- Carries the boards, cables and cover of a 1U patch panel behind its front plate. Datum: middle of the front's lower edge; y to the rear, z up.
- Front plate: lower flange top at z = 1.5, back to y = 14, jig holes of 3 at x = ±200, y = 8.5; ears' rear face at y = 1.5. Rack posts 450 apart.
- Three boards centred on x = 0 and ±138, y = 2 to 49.7, underside z = 5.5, pins down to z = 3.6. Holes for M3 screws at ±32.6 from each centre, y = 23 and 45. The boards need 1.9 of free travel rearward.
- Eight terminals per board, pitch 16.3, y = 19.1 to 49.5: 150 N down on any.
- 24 cables, up to 8 across, pitch 16.3, clamped at y = 63 by twelve M3 screws, one midway between the two cables of each pair, reaching 9.6 below the cable surface, never below z = 0, then tied. 50 N in all.
- Cover: rests at z = 40.35, 433.1 wide inside; its rear feet stand on the cable surface, back to y = 93, with M3 screws in the outer two at x = ±209.5, y = 87.5.
- Earth screw M4. 30,000 a year.

Boards want to sit low and cables want room for screws beneath them, so the floor steps up. It lies on the plate's flange at z = 1.5, and a riser at y = 53 lifts the rear to a shelf at 12.5. The clamp screws then end 2.9 above the lower edge, and the boards keep 2.7 behind them.

It is one piece of 1.2 galvanised steel from a progressive die, powder coated with the earth points masked. Side walls rise to 40.35 to carry the cover. Their wings, 448 across, are projection welded behind the ears, which keeps the cables' weight from peeling the floor off the flange.

Twelve embossed ribs, 2.8 high, meet the boards' undersides between the terminals and share the tool's blow with twelve M3 standoffs, pressed into the floor under the boards' screw holes. At the rear edge each cable has a T finger, with a stem of 7 and a head of 12, so that its tie can't slip off. The jig slots are long in y, because the tray closes on the plate as its weld projections collapse. Each wing has three, embossed towards the ear, 3.2 across and 0.8 high, at x = ±220.35 and z = 11.2, 23.2 and 35.2. A flat wing would touch the ear over some 250 mm2 and spread the welding current; the three tips gather it on 6. The program draws the tray before welding but where it sits afterwards, so the projections reach 0.8 into the ears, to y = 0.7.

CAD program (FreeCAD, mm):

```python
"""Tray before welding, placed as it sits afterwards, so that its weld projections reach into the ears."""

import FreeCAD as App
import Part
from FreeCAD import Vector

PANEL_H = 43.65
PANEL_T = 1.5
BEND_R = 1.2  # inside radius of all bends of the case
BANKS, PORTS, BANK_PITCH, PORT_PITCH = 3, 8, 138, 16.3
BANK_X = [(i - (BANKS - 1) / 2) * BANK_PITCH for i in range(BANKS)]
PORT_X = [(i - (PORTS - 1) / 2) * PORT_PITCH for i in range(PORTS)]
SHEET_T, RELIEF = 1.2, 1.5  # sheet of tray and cover
TRAY_W, SHELF_Z, LEDGE_Y, LEDGE_CORNER = 431, 12.5, 94.5, 3
TRAY_Y, RISER_Y = 3, 53  # front edge of the floor and middle of the riser
WALL_Y = (4, 49)  # side walls that hang the tray on the face and carry the cover
WING_W, WING_Z, WING_CORNER = 448, 6, 1.5  # their wings are welded behind the ears, between the rack's posts
WELD_D, WELD_H, WELD_PITCH = 3.2, 0.8, 12  # three projections on each wing; they collapse in welding
JIG_D, JIG_HOLES = 3, [(s * 200, 8.5) for s in (-1, 1)]  # pins set tray and flange to each other for welding
JIG_SLIDE = WELD_H + 0.2  # each way, in the tray's slots: it closes on the plate as the projections collapse
FINGER_L, FINGER_STEM, FINGER_HEAD, FINGER_HEAD_L = 9, 7, 12, 3.5  # a T finger for each cable's tie
M3 = 3
M4 = 4
NUT = {M3: (4.2, 6.3, 1.5), M4: (5.4, 7.9, 2)}
EARTH_AT = (-BANK_PITCH / 2, 66)  # earth screw under the shelf
STANDOFF_D, STANDOFF_H = 4.2, 4
STANDOFFS = [(s * 2 * PORT_PITCH, y) for s in (-1, 1) for y in (23, 45)]  # between the terminals
POSTS = [(b + x, y) for b in BANK_X for x, y in STANDOFFS]
RIB_L, RIB_W, RIB_H, RIB_Y = 22, 3, STANDOFF_H - SHEET_T, 33.5  # ribs under the boards take the punch-down tool's blow
RIBS = [(b + i * PORT_PITCH, RIB_Y) for b in BANK_X for i in (-3, -1, 1, 3)]
SHEET_GAP = 0.6
COVER_Z = PANEL_H - PANEL_T - SHEET_GAP
COVER_SCREWS = [(s * 209.5, 87.5) for s in (-1, 1)]  # captive in the outer feet
CLAMP_Y = 63
CLAMPS = [(b + x + PORT_PITCH / 2, CLAMP_Y) for b in BANK_X for x in PORT_X[::2]]
NUTS = [(at, M3) for at in CLAMPS + COVER_SCREWS] + [(EARTH_AT, M4)]
FLOOR_MID = PANEL_T + SHEET_T / 2
SHELF_MID = SHELF_Z - SHEET_T / 2
TRAY_LINE = [(TRAY_Y, FLOOR_MID), (RISER_Y, FLOOR_MID), (RISER_Y, SHELF_MID), (LEDGE_Y, SHELF_MID)]
WALL_MID, WALL_Z = (TRAY_W - SHEET_T) / 2, COVER_Z - SHEET_T
WING_LINE = [(WALL_MID, WALL_Y[1]), (WALL_MID, PANEL_T + SHEET_T / 2), (WING_W / 2, PANEL_T + SHEET_T / 2)]
WELD_X = (TRAY_W / 2 + BEND_R + WING_W / 2) / 2  # middle of the wing's flat
WELD_Z = [(WING_Z + WALL_Z) / 2 + i * WELD_PITCH for i in (-1, 0, 1)]


def channel_line(width, t, web, edge):
    x = (width - t) / 2
    return [(-x, edge), (-x, web), (x, web), (x, edge)]


WALL_LINE = channel_line(TRAY_W, SHEET_T, FLOOR_MID, WALL_Z)


def bent(line, normal, t, radius):
    """Section of a sheet along a middle line with square bends, with one inside radius."""
    edges = []
    for path in (line, line[::-1]):  # along the left side, then back along the other
        runs = [(b - a).normalize() for a, b in zip(path, path[1:])]
        lefts = [normal.cross(d) * (t / 2) for d in runs]
        start, end = path[0] + lefts[0], path[-1] + lefts[-1]
        for i in range(1, len(runs)):
            corner = path[i] + lefts[i - 1] + lefts[i]
            r = radius if runs[i - 1].cross(runs[i]).dot(normal) > 0 else radius + t
            a, b = corner - runs[i - 1] * r, corner + runs[i] * r
            center = a + runs[i] * r
            middle = center + (corner - center).normalize() * r
            edges += [Part.makeLine(start, a), Part.Arc(a, middle, b).toShape()]
            start = b
        edges += [Part.makeLine(start, end), Part.makeLine(end, end - lefts[-1] * 2)]
    return Part.Face(Part.Wire(edges))


def finger_gaps():
    """Outlines of the gaps beside the T fingers, open to the rear."""
    root, neck = LEDGE_Y - FINGER_L, LEDGE_Y - FINGER_HEAD_L
    wide, narrow = (PORT_PITCH - FINGER_STEM) / 2, (PORT_PITCH - FINGER_HEAD) / 2
    for bank in BANK_X:
        for i in range(PORTS + 1):
            x = bank + (i - PORTS / 2) * PORT_PITCH
            left = [(x - narrow, LEDGE_Y), (x - narrow, neck), (x - wide, neck), (x - wide, root)] if i > 0 else [(x, LEDGE_Y), (x, root)]
            right = [(x + wide, root), (x + wide, neck), (x + narrow, neck), (x + narrow, LEDGE_Y)] if i < PORTS else [(x, root), (x, LEDGE_Y)]
            yield left + right


floor_x = TRAY_W / 2 - SHEET_T - BEND_R
side_y = WALL_Y[1] + RELIEF

# floor, riser and shelf, cut back at the sides for the walls
tray_line = [Vector(-TRAY_W / 2, y, z) for y, z in TRAY_LINE]
tray = bent(tray_line, Vector(1, 0, 0), SHEET_T, BEND_R).extrude(Vector(TRAY_W, 0, 0))
corners = [e for e in tray.Edges if e.BoundBox.YMin > LEDGE_Y - 0.01 and e.BoundBox.XLength < 0.01]
tray = tray.makeFillet(LEDGE_CORNER, corners)
sides = [Part.makeBox(TRAY_W - floor_x, side_y, SHELF_Z, Vector(x, 0, 0)) for x in (-TRAY_W, floor_x)]
tray = tray.cut(sides)

# side walls and their wings
wall_line = [Vector(x, WALL_Y[0], z) for x, z in WALL_LINE]
walls = bent(wall_line, Vector(0, 1, 0), SHEET_T, BEND_R).extrude(Vector(0, WALL_Y[1] - WALL_Y[0], 0))
wing_line = [Vector(x, y, WING_Z) for x, y in WING_LINE]
wing = bent(wing_line, Vector(0, 0, 1), SHEET_T, BEND_R).extrude(Vector(0, 0, WALL_Z - WING_Z))
tray = tray.multiFuse([walls, wing, wing.mirror(Vector(0, 0, 0), Vector(1, 0, 0))]).removeSplitter()
corners = [e for e in tray.Edges if e.BoundBox.ZMin > WALL_Z - 0.01 and e.BoundBox.YMin > WALL_Y[1] - 0.01]
tray = tray.makeFillet(LEDGE_CORNER, corners)
corners = [e for e in tray.Edges if abs(e.CenterOfMass.x) > WING_W / 2 - 0.01 and e.BoundBox.YLength > SHEET_T / 2]
tray = tray.makeFillet(WING_CORNER, corners)

# embossed ribs
foot, top, half = RIB_W / 2 + RIB_H, RIB_W / 2, (RIB_L - RIB_W) / 2
profile = [(-foot, 0), (foot, 0), (top, RIB_H), (-top, RIB_H), (-foot, 0)]
rib = Part.Face(Part.makePolygon([Vector(x, -half, z) for x, z in profile])).extrude(Vector(0, 2 * half, 0))
rib_end = Part.makeCone(foot, top, RIB_H, Vector(0, half, 0), Vector(0, 0, 1), 180)
rib = rib.multiFuse([rib_end, rib_end.mirror(Vector(0, 0, 0), Vector(0, 1, 0))]).removeSplitter()
tray = tray.multiFuse([rib.translated(Vector(x, y, PANEL_T + SHEET_T)) for x, y in RIBS])
tray = tray.cut([rib.translated(Vector(x, y, PANEL_T)) for x, y in RIBS])

# weld projections, embossed towards the ears
projection = Part.makeCone(WELD_D / 2, WELD_D / 2 - WELD_H, WELD_H, Vector(0, 0, 0), Vector(0, -1, 0))
welds = [(s * WELD_X, z) for s in (-1, 1) for z in WELD_Z]
tray = tray.multiFuse([projection.translated(Vector(x, PANEL_T, z)) for x, z in welds])
tray = tray.cut([projection.translated(Vector(x, PANEL_T + SHEET_T, z)) for x, z in welds])

# finger gaps and holes
holes = []
for gap in finger_gaps():
    outline = Part.makePolygon([Vector(x, y, 0) for x, y in gap + gap[:1]])
    holes.append(Part.Face(outline).extrude(Vector(0, 0, SHELF_Z)))
for (x, y), d in NUTS:
    holes.append(Part.makeCylinder(NUT[d][0] / 2, SHELF_Z, Vector(x, y, 0)))
for x, y in POSTS:
    holes.append(Part.makeCylinder(STANDOFF_D / 2, SHELF_Z, Vector(x, y, 0)))
r = JIG_D / 2
a, b = Vector(r, JIG_SLIDE, 0), Vector(-r, JIG_SLIDE, 0)
c, d = Vector(-r, -JIG_SLIDE, 0), Vector(r, -JIG_SLIDE, 0)
outline = Part.Wire([
    Part.Arc(a, Vector(0, JIG_SLIDE + r, 0), b).toShape(),
    Part.makeLine(b, c),
    Part.Arc(c, Vector(0, -JIG_SLIDE - r, 0), d).toShape(),
    Part.makeLine(d, a),
])
slot = Part.Face(outline).extrude(Vector(0, 0, SHELF_Z))
holes += [slot.translated(Vector(x, y, 0)) for x, y in JIG_HOLES]

result = tray.cut(holes).removeSplitter()
Part.show(result)
```
